- A lever made of 2.5 mm sheet swings on a fixed 5.9 mm pin and must not wobble; this part is its bearing.
- The lever has an 8.0 mm hole. Its front face is 14.5 mm behind a fixed collar on the pin, and a clip on the pin sits 0.85 mm behind the lever's rear face.
- A torsion spring surrounds the pin ahead of the lever. Its inside diameter is 12.5 mm at rest and about 12.1 mm when wound.
- Up to about 400 N across the pin in a forced shift, swinging 66 degrees.
- Grease at assembly, then rain and mud.
- 1,000,000 a year.

The sheet alone would be a poor bearing: 0.1 mm of play over 2.5 mm lets the lever rock 2.3 degrees. A sleeve that fills the space up to the collar is 17.35 mm long in all and brings that down to 0.33 degrees. At 400 N it bears with only 400 / (5.9 × 17.35) = 4 MPa, so plain greased steel is enough.

The body is 11.4 mm across and 14.25 mm long, which leaves 0.25 mm to the collar. It also centres the spring, with 0.7 mm to spare when the coil is wound tight. A 7.9 mm end goes through the lever and is riveted over to a 9 mm rim, 0.6 mm thick, which runs 0.25 mm from the clip.

The riveting needs soft steel, so it is C10C wire, cold headed hollow with a 6 mm bore, then zinc plated.

The part in CadQuery (millimetres):

```python
"""Sleeve. The lever's long bearing, and the torsion spring's arbor. z = 0 is the lever's front face, and +z points forward, to the collar.

Drawn as riveted over the lever; it is headed with a straight 7.9 mm end, 3.5 mm long.
"""

import cadquery as cq

BASE_T = 2.3
PLAY = 0.1
END_PLAY = 0.5
FLANGE_Y = 22.5
ARM_Y = 45
PLATE_T = 1.5
DRIVE_T = 2.5
PLATE_Y = FLANGE_Y + BASE_T + PLATE_T  # front face of the pin's collar
DRIVE_Y = ARM_Y - END_PLAY - DRIVE_T  # front face of the lever
MAIN_BORE, MAIN_COLLAR, SLEEVE_D, SLEEVE_SEAT, SLEEVE_RIM = 6, (9.5, 1.2), 11.4, 8, (9, 0.6)

SLEEVE_L = DRIVE_Y - PLATE_Y - MAIN_COLLAR[1] - END_PLAY / 2

seat, (rim_d, rim_h) = SLEEVE_SEAT - PLAY, SLEEVE_RIM

sleeve = (
    cq.Workplane("XY")
    .circle(SLEEVE_D / 2)
    .extrude(SLEEVE_L)
    .faces(">Z")
    .edges()
    .fillet(0.4)
    .faces("<Z")
    .workplane()
    .circle(seat / 2)
    .extrude(DRIVE_T)
    .faces("<Z")
    .workplane()
    .circle(rim_d / 2)
    .extrude(rim_h)
    .faces("<Z")
    .edges()
    .chamfer(0.3)
    .faces(">Z")
    .workplane()
    .hole(MAIN_BORE)
)

result = sleeve
```
